- Takes the four M3 screws of a small servo from below, where no spanner reaches. The servo slides 6 mm along a slotted bracket to tension its belt, and this part slides with it.
- Datum: the servo's axis and the underside of the bracket's plate.
- Servo: 40 mm square, screws on a 46 mm circle at 45°. They come through 5 mm of servo flange and 6 mm of bracket, and are 14 mm long.
- The servo's pulley, 27.5 mm across its flanges, is lowered through this part. Its top then lies 4 mm below the bracket's plate.
- The bracket's legs stand 22 mm to each side, and end 17 mm short of the servo's axis when it is slid right in toward them; the bracket itself is 40 mm wide at the servo.
- A fitter holds the part with his fingers until the screws take.
- Belt pull: up to 80 N.
- 150 a year.

Four loose nuts could not be held in that gap, so one plate carries all four threads. It is laser cut from S235, tapped and zinc plated; steel gives an M3 thread enough strength in a thin sheet.

The thickness is 3 mm. The pulley leaves 4 mm under the bracket, so 1 mm stays free, and the 14 mm screws end flush with the plate's underside.

The outline is 40 mm square like the servo, with 4 mm corners. That leaves 2 mm to each leg of the bracket while the plate slides between them. The hole in the middle is 30 mm, which lets the 27.5 mm pulley through.

A tab 14 mm wide stands out 12 mm on one side. It passes the edge of the bracket, so the fitter can hold the plate there while he starts the first screw.

The part in CadQuery (millimetres):

```python
"""J4 nut plate. The servo's axis is the z axis, and the face at z = 3 lies against the underside of the bracket's plate."""

import cadquery as cq

square, pilot, circle, m = 40, 30, 46, 3
NUT_PLATE_T, NUT_PLATE_TAB = 3, (14, 12)  # the J4 motor's screws go into this plate, which is held by its tab until they take

half, (wide, long) = square / 2, NUT_PLATE_TAB

plate = (
    cq.Workplane("XY")
    .polyline([(-half, -half), (half, -half), (half, half), (wide / 2, half), (wide / 2, half + long), (-wide / 2, half + long), (-wide / 2, half), (-half, half)])
    .close()
    .extrude(NUT_PLATE_T)
    .edges("|Z")
    .fillet(4)
    .faces(">Z")
    .workplane(origin=(0, 0, NUT_PLATE_T))
    .hole(pilot)
    .polarArray(circle / 2, 45, 360, 4)
    .hole(m)
)

result = plate
```
